- Job: the lower half of a clamp that holds a small antenna mast on one arm of a spraying drone.
- Datum: the arm tube's axis, which lies level. The tube is eight-sided, 36 mm across flats, with a flat facing down.
- The upper half sits on the tube. Two M3 x 16 screws come down through it, 25.5 mm to each side of the axis, with their heads seated 5.5 mm above it. Locking nuts 4 mm high go on from below.
- A collar 51 mm across ends 9 mm from the clamp's mid-plane, on the body side.
- Load: antenna and mast weigh 40 g. A 3 g landing makes that 1.2 N, 87 mm above the axis.
- Sun, pesticide and daily hosing.
- 3,000 a year.

The load is only 0.1 N m, so grip and screw length set the shape. I mould the cap in PA6-GF30, parted at the clamp's face, with 1 degree of draft on its upright sides.

The inside is half an octagon that matches the tube, so the clamp can't turn round it. The wall is 3.5 mm. The face stops 1 mm short of the tube's axis, so the screws squeeze the tube before the two halves can meet.

The lugs are 4.5 mm thick and end 5.5 mm below the axis. Head seat to nut seat is then 11 mm, and with the 4 mm nut a 16 mm screw still shows 1 mm of thread. The 3.4 mm holes are cored, so nothing is drilled. A width of 15 mm leaves 1.5 mm to the collar.

The part in FreeCAD (millimetres):

```python
"""Foot cap, drawn upside down: x runs along the arm tube's axis, and z points down from it."""

from math import radians, sqrt, tan

import FreeCAD as App
import Part
from FreeCAD import Vector

DRAFT = 1
CLEAR = {3: 3.4, 4: 4.5, 5: 5.5}  # clearance holes
INNER_AF = 36
FOOT_W, FOOT_WALL, FOOT_TOP, FOOT_SCREW_Y, FOOT_GAP, FOOT_LUG = 15, 3.5, 40, 25.5, 1, 5.5


def slope(angle):
    return tan(radians(angle))


def mirrored(half):
    """A closed outline from its right half."""
    return [*half, *((-x, y) for x, y in reversed(half) if x)]


def outline(x, y, z, corner):
    """A rectangle from -x to x and -y to y with rounded corners, at height z."""
    a, b = x - corner, y - corner
    m = corner / sqrt(2)

    def arc(p, q, r):
        return Part.Arc(Vector(*p, z), Vector(*q, z), Vector(*r, z)).toShape()

    def line(p, q):
        return Part.LineSegment(Vector(*p, z), Vector(*q, z)).toShape()

    return Part.Wire([
        line((-a, -y), (a, -y)),
        arc((a, -y), (a + m, -b - m), (x, -b)),
        line((x, -b), (x, b)),
        arc((x, b), (a + m, b + m), (a, y)),
        line((a, y), (-a, y)),
        arc((-a, y), (-a - m, b + m), (-x, b)),
        line((-x, b), (-x, -b)),
        arc((-x, -b), (-a - m, -b - m), (-a, -y)),
    ])


def post(d, height, base, taper=0):
    """A round boss or hole of diameter d at the base point."""
    r = d / 2
    return Part.makeCone(r, r - height * slope(taper), height, base)


def drafted(x, y, z0, z1, taper, corner):
    """A rounded block that narrows from z0 to z1."""
    by = (z1 - z0) * slope(taper)
    ends = [outline(x, y, z0, corner), outline(x - by, y - by, z1, corner)]
    return Part.makeLoft(ends, True, True)


def half_octagon(across):
    """Its upper half, with draft on the upright sides."""
    r, flat = across / 2, across / 2 * slope(22.5)
    return mirrored([(r + flat * slope(DRAFT), 0), (r, flat), (flat, r)])


def half_tube(across):
    """A solid half octagon along x, longer than the foot at both ends."""
    points = [Vector(-FOOT_W / 2 - 1, y, z) for y, z in half_octagon(across)]
    return Part.Face(Part.makePolygon(points + points[:1])).extrude(Vector(FOOT_W + 2, 0, 0))


def foot_half():
    """Half a clamp for the eight-sided tube, with a lug on each side."""
    reach = FOOT_SCREW_Y + 5
    lugs = Part.makeBox(2 * FOOT_W, 2 * (reach + 1), FOOT_LUG, Vector(-FOOT_W, -reach - 1, 0))
    body = half_tube(INNER_AF + 2 * FOOT_WALL).fuse(lugs).removeSplitter()
    body = body.common(drafted(FOOT_W / 2, reach, FOOT_GAP, FOOT_TOP, DRAFT, corner=4))
    body = body.cut(half_tube(INNER_AF))
    for y in (FOOT_SCREW_Y, -FOOT_SCREW_Y):
        body = body.cut(post(CLEAR[3], FOOT_LUG - FOOT_GAP, Vector(0, y, FOOT_GAP), -DRAFT))
    return body


result = foot_half()
Part.show(result)
```
